When a gland's cap nut is tightened, it must press a rubber seal without twisting it. A ring between the two does this.

Heights are from the seal's upper rim.

- The seal's end rises as a 38° cone from diameter 26 at height 0. The ring must drive it inward.
- The nut's pressing face slopes at 20°, from 27 mm diameter at 1.6 to 21 mm at 2.7. It turns against the ring and pushes it down 4.5 mm.
- The nut's bore around the ring is 27 mm, smooth brass.
- A sheath of up to 20.8 mm passes through.
- Axial force is 3 kN at most.
- The place may be damp, at -50 to +80 °C, with grease on the seal.
- Make 50,000 a year.

The ring must slip on brass while the greased rubber stands still. PA6 slides well on metal, and at this volume injection moulding gives both cones in one shot, without undercuts.

The lower face is a 38° cone from 26 to 21 mm, matching the seal. Its inner edge is rounded by 0.4 mm, so that it does not cut the rubber. The upper face follows the nut's 20° slope, and the bore is 21 mm. At 3 kN the mean pressure is 3,000 / 209 = 14 MPa.

Nylon swells in damp places. The outside is therefore 26.6 mm in the 27 mm bore, which leaves room for 1.5% of growth.

The edge gate sits on a flat cut 0.5 mm into the rim. Its stub stays below the full diameter and cannot scrape the nut's bore.

The model, in OpenSCAD:

```openscad
// Thrust ferrule.

$fn = 192;
eps = 0.01;

OUTER_BORE = 21;
MIDDLE_H = 33.7;
LIP_Z = 16.9;  // lower edge of the nut's 21 mm bore, from the nut's own lower end
LIP_SLOPE = tan(20);  // of the face that drives the ferrule
// rim, slope and rounded inner edge of the lower cone
SEAT_D = 26;
SEAT_ANGLE = 38;
SEAT_R = 0.4;
SEAT = tan(SEAT_ANGLE);
SEAT_H = (SEAT_D - OUTER_BORE) / 2 * SEAT;
OUTER_SEAL_H = 5.9;
PRELOAD = 0.2;  // as delivered; the spanner gives the working squeeze
FERRULE_D = 26.6;  // stays free in the cap nut when the nylon swells
GATE_FLAT = 0.5;  // sinks the gate's stub below the ferrule's rim
MIDDLE_AT = 27.3;
CAP_AT = 52.5;
OUTER_SEAL_AT = MIDDLE_AT + MIDDLE_H;
FERRULE_AT = OUTER_SEAL_AT + OUTER_SEAL_H - PRELOAD;

top = CAP_AT + LIP_Z - FERRULE_AT;

// Height of a sloped face between two diameters.
function rise(outer_d, inner_d, slope) = (outer_d - inner_d) / 2 * slope;

// Points of an arc from angle a to angle b.
function arc(centre, r, a, b, steps = 16) =
    [for (i = [0:steps]) let (t = a + (b - a) * i / steps)
        centre + r * [cos(t), sin(t)]];

// Half section through the axis, with the seat's inner edge rounded.
module wall() {
    turn = 90 - SEAT_ANGLE;
    centre = [OUTER_BORE / 2 + SEAT_R, SEAT_H + SEAT_R * tan(turn / 2)];
    polygon(concat(
        [
            [SEAT_D / 2, 0],
            [FERRULE_D / 2, 0],
            [FERRULE_D / 2, top - rise(FERRULE_D, OUTER_BORE, LIP_SLOPE)],
            [OUTER_BORE / 2, top]
        ],
        arc(centre, SEAT_R, 180, 180 + turn)
    ));
}

module ferrule() {
    difference() {
        rotate_extrude() wall();
        // flat at the gate
        translate([FERRULE_D / 2 - GATE_FLAT, -FERRULE_D / 2, -eps])
            cube([GATE_FLAT + eps, FERRULE_D, top + 2 * eps]);
    }
}

ferrule();
```
